Behind a round-ended window in a robot's cast cheek the arm swings past, so the window has to be closed to fingers; no gap may exceed 4 mm. The window measures 144.5 x 50.5 mm at the cheek's outer face and widens to 146 x 52 at a flat sill 32 mm further in, which fills it from 4 mm under its centre downward and has three M5 threads, 14 mm under the centre, at -48, 0 and 48 mm. It must stand a hand's push of 100 N at its unsupported edge, in a wet hall, and 1,000 are made a year.

A flat plate on the sill is enough, because the cheek itself shields it from knocks. It is laser-cut from 1.52 mm mild steel, tumbled and painted.

The outline is a slot of 141 x 47 mm. It passes the window's narrow mouth with 1.7 mm to spare all round, and leaves a gap of about 2.4 mm at the sill, too small for a finger.

Only the lower half is supported, so the upper edge stands free by 28 mm. A push of 100 N there gives 2.8 N m. Spread over a 60 mm strip, that is 120 MPa, half of what S235 bears, so no flange or bend is needed. Three 5.5 mm holes take the M5 screws.

CAD program (FreeCAD, mm):

```python
"""Window guard."""

import FreeCAD as App
import Part
from FreeCAD import Vector

CLEAR = {3: 3.4, 4: 4.5, 5: 5.5, 6: 6.6, 8: 9, 10: 11, 12: 13.5, 16: 17.5, 20: 21, 24: 28}

GUARD_BOLTS = [(x, -14) for x in (-48, 0, 48)]

COVER_SHEET = 1.52


def window_guard_blank():
    length, width = 141, 47
    r = width / 2
    x = length / 2 - r
    return Part.Face(Part.Wire([
        Part.LineSegment(Vector(-x, -r, 0), Vector(x, -r, 0)).toShape(),
        Part.Arc(Vector(x, -r, 0), Vector(x + r, 0, 0), Vector(x, r, 0)).toShape(),
        Part.LineSegment(Vector(x, r, 0), Vector(-x, r, 0)).toShape(),
        Part.Arc(Vector(-x, r, 0), Vector(-x - r, 0, 0), Vector(-x, -r, 0)).toShape(),
    ]))


thickness = COVER_SHEET

flat = window_guard_blank().extrude(Vector(0, 0, thickness))
holes = [Part.makeCylinder(CLEAR[5] / 2, thickness + 2, Vector(x, y, -1)) for x, y in GUARD_BOLTS]

result = flat.cut(holes)
Part.show(result)
```
